The connector box at the back of a robot's base needs a lid. Inside are circuit boards and a battery, which a fitter changes every so often. The motors' 370 V wires also pass through the box. The base is earthed.

Coordinates are (forward, left) from the robot's turning axis. The box's rim measures about 202 × 378 outside, centred on (−302, −50), with walls about 10 thick. It has M6 threads at −394 and −210 forward, each at −228, −100, 28 and 128 left. The turning frame passes 22 above the rim.

Customers also get a spare M16 × 1.5 cable entry at (−330, −220), an M6 point at (−298, −165), and M3 points at (−237, −197) and (−283, −228), all closed when unused.

People will lean on the lid with 200 N, and drinks will land on it. We build 1,500 a year.

With only 22 mm under the turning frame, a flat sheet is the obvious form. The laser cuts outline and holes without tooling.

I take 3 mm DC01. Over the 182 mm between the walls, a 200 N hand bends it by 0.0165 × 200 × 182² / 519,000 = 0.2 mm, so the joint stays closed. The thickness also gives the M16 × 1.5 entry two full turns and the M6 point three, so both are tapped directly in the sheet.

The lid measures 204 × 380 mm and overhangs the rim by about 1 mm all round. Its corners have a 10 mm radius.

Eight 6.6 mm holes take the rim's screws. Their heads end 9 mm above the rim, which leaves 13 mm to the frame, enough to lift the lid and draw it out backward.

Powder coating protects it from the drinks. A dry joint would let them creep into the box, so the rim takes liquid gasket, also round the screw holes, and fresh each time the lid has been off.

The powder also insulates the lid from the earthed base, so a loose motor wire could make it live under someone's hand. As drawn, nothing prevents this. The screws are no sure path either, as they are painted and take locking sealant. Before the lid goes into use, one of the rear screws must be changed for a zinc-plated one, put in without sealant and with a serrated M6 contact washer under its head, which bites through the powder to the steel.

The part in OpenSCAD (millimetres):

```openscad
// Base lid.

$fn = 96;

M6_CLEARANCE = 6.6;
SET_SCREW = 3;
BOX_X = [-406, -198];
BOX_Y = [-242, 142];
BOX_R = 12;
LID = 3;
LID_GAP = 2;
LID_SCREW_AT = [-298, -165];
LID_PLUG_AT = [-330, -220];
LID_HOLES = [[-237, -197], [-283, -228]];

LID_SCREWS = [
    for (x = [BOX_X[0] + 12, BOX_X[1] - 12])
        for (y = [BOX_Y[0] + 14, -100, 28, BOX_Y[1] - 14])
            [x, y]
];

// A rectangle from u[0] to u[1] and v[0] to v[1], its corners rounded by r and then grown.
module oblong(u, v, r, by = 0) {
    translate([u[0] + r, v[0] + r])
        offset(r = r + by)
            square([u[1] - u[0] - 2 * r, v[1] - v[0] - 2 * r]);
}

module holes(at, d) {
    for (p = at)
        translate(p)
            circle(d = d);
}

linear_extrude(LID)
    difference() {
        oblong(BOX_X, BOX_Y, BOX_R, -LID_GAP);

        holes(LID_SCREWS, M6_CLEARANCE);  // screws
        holes([LID_SCREW_AT], 6);         // blanking screw
        holes([LID_PLUG_AT], 16);         // blanking plug
        holes(LID_HOLES, SET_SCREW);      // equipment holes
    }
```
